- Winds photographic film in a light-tight cartridge. The supply and take-up spools should interchange.
- Film: 110 mm wide, 0.2 mm thick, about 2 m long, taped on.
- The cartridge is 112 mm wide inside. The spool's axis lies 22.3 mm above the film track, and a well beside the track leaves 25.3 mm below the axis.
- One spool is driven by a motor shaft of 6 mm that enters by 17 mm, with a flat 2.5 mm from its centre; torque 0.3 N m. A 5 × 30 mm steel pin is to bear on that flat.
- All other ends turn on 5.9 mm steel pins that enter by 6 mm.
- Motor and pins are withdrawn from outside to free the spool.
- No grease near the film; vacuum.
- Four a year.

Acetal runs dry on steel, so nothing can creep on to the film. The spool is turned from bar.

Its diameter follows from the track. At 44 mm the core's underside is 0.3 mm above it, just over one film thickness, so the film leaves the bare core level. Two metres of film build it up to √(44² + 4 × 2000 × 0.2/π) = 49.4 mm, inside the 50.6 mm that the well allows. A full spool thus hangs 2.4 mm below the track, and its film climbs over the well's edge.

Length is 111.5 mm, which leaves 0.25 mm at each end. The 1.5 mm chamfers as drawn leave only 108.5 mm at full diameter, so the film overhangs by 0.75 mm at each edge. They are to be cut at 0.5 mm instead: the 110.5 mm that remain carry its whole width.

Both ends have the same 6 mm bore, 19 mm deep, for either the motor shaft or a pin. The cross hole lies 9 mm from one end and 5.02 mm off the axis, so its pin rests along the shaft's flat with 0.02 mm to spare. It drives without a set screw, and the shaft simply pulls out. The hole is 0.03 mm under size, to grip the pin.

The part in FreeCAD (millimetres):

```python
"""Spool."""

import FreeCAD as App
import Part
from FreeCAD import Vector

LEAD_IN = 0.5
SLIP = 0.04
PRESS = 0.03
SHAFT_PLAY = 0.25
MOTOR_FLAT = 2.5
CARTRIDGE = (208, 128, 56)
CARTRIDGE_WALL = 8
SPOOL_D = 44
SPOOL_PIN = (6, 14)
SPOOL_LENGTH = CARTRIDGE[1] - 2 * CARTRIDGE_WALL - 2 * SHAFT_PLAY
SPOOL_KEY = (5, 30)
SPOOL_KEY_IN = 9


def top(points, z=0):
    """Places on a face that looks up."""
    return [(Vector(x, y, z), Vector(0, 0, -1)) for x, y in points]


def under(points, z=0):
    """Places on a face that looks down."""
    return [(Vector(x, y, z), Vector(0, 0, 1)) for x, y in points]


CENTRE = [(0, 0)]


def drill(shape, places, d, depth):
    for point, direction in places:
        shape = shape.cut(Part.makeCylinder(d / 2, depth, point, direction))
    return shape


def seat(shape, places, d, depth):
    """A fitting bore with its lead-in."""
    shape = drill(shape, places, d, depth)
    for point, direction in places:
        shape = shape.cut(Part.makeCone(d / 2 + LEAD_IN, d / 2, LEAD_IN, point, direction))
    return shape


def half_section(*corners):
    """What is revolved about Z: corners are (diameter, z), or (diameter, z, chamfer)."""
    points, at = [], [Vector(c[0] / 2, 0, c[1]) for c in corners]
    for k, corner in enumerate(corners):
        if len(corner) == 2:
            points.append(at[k])
        else:
            points += [at[k] + (other - at[k]).normalize() * corner[2] for other in (at[k - 1], at[(k + 1) % len(at)])]
    return Part.Face(Part.makePolygon(points + [points[0]]))


def make_spool():
    """A cross pin lies along the flat of the motor's shaft. The spools lift out once the motor and the spool pins are unscrewed from outside."""
    half = SPOOL_LENGTH / 2
    profile = half_section((0, -half), (SPOOL_D, -half, 1.5), (SPOOL_D, half, 1.5), (0, half))
    part = profile.revolve(Vector(0, 0, 0), Vector(0, 0, 1), 360)
    part = seat(part, top(CENTRE, half) + under(CENTRE, -half), SPOOL_PIN[0], 19)
    key_start = Vector(MOTOR_FLAT + (SPOOL_KEY[0] + SLIP) / 2, -SPOOL_D / 2, half - SPOOL_KEY_IN)
    part = drill(part, [(key_start, Vector(0, 1, 0))], SPOOL_KEY[0] - PRESS, SPOOL_D)
    return part.removeSplitter()


result = make_spool()
Part.show(result)
```
